Users unscrew a dispenser's pump by this ring, with up to 1 N m, to reach the cartridge. It sits round the foot of a clear PC sleeve; from the deck below, which is 49.8 mm across, the foot rises 8.3 mm at 37.4 mm diameter, narrowing by 0.23 mm toward the deck, to a 38.4 mm shoulder, and a moving sleeve comes down to 11 mm. That moving sleeve has a 38.7 mm opening at its lower end, and the foot is passed through it from above before this piece can go on; the place is dry apart from splashes that are wiped off, and 15,000 are wanted each year.

A grip moulded onto the sleeve could never pass the 38.7 mm opening, so it is a ring fitted afterwards from below. PC glues well to the PC foot. The bore leaves 0.1 mm a side for glue, and follows the foot's taper. The joint is lightly loaded: 1 N m at 18.8 mm is 53 N over about 970 mm², or 0.05 MPa.

The outside is 49.2 mm, just within the deck, for the longest lever. Twelve shallow flutes, 0.65 mm deep, give the fingers a hold. The top meets the shoulder at 8.3 mm, 2.7 mm below the moving sleeve, and the underside stays 0.1 mm off the deck, so the ring doesn't take the thread's seating.

Solid, the section would be nearly 6 mm thick and would sink. It is cored from below to walls of about 1.5 to 2.2 mm, which a plain two-part mould can form.

CAD program (CadQuery, mm):

```python
"""Grip ring."""

from math import radians, tan
import cadquery as cq

DRAFT = 0.8
SLOPE = tan(radians(DRAFT))
FLUTES = 12
FOOT_D = 37.4
GRIP_D, GRIP_H = 49.2, 8.3

r, bore = GRIP_D / 2, FOOT_D / 2 + 0.1  # the glue line
ring = (
    cq.Workplane("XZ")
    .polyline([
        (bore - GRIP_H * SLOPE, 0.1),
        (bore + 1.45, 0.1),
        (bore + 1.6, GRIP_H - 1.8),
        (r - 2.3, GRIP_H - 1.8),
        (r - 2.2, 0.1),
        (r, 0.1),
        (r - 0.12, GRIP_H - 0.3),
        (r - 0.4, GRIP_H),
        (bore, GRIP_H),
    ])
    .close()
    .revolve(360, (0, 0, 0), (0, 1, 0))
)

flute = (
    cq.Workplane("XY", origin=(r + 39.35, 0, 0))
    .circle(40)
    .workplane(offset=GRIP_H)
    .circle(40 + GRIP_H * SLOPE)
    .loft(ruled=True)
)
for i in range(FLUTES):
    ring = ring.cut(flute.rotate((0, 0, 0), (0, 0, 1), 15 + i * 360 / FLUTES))

result = ring
```
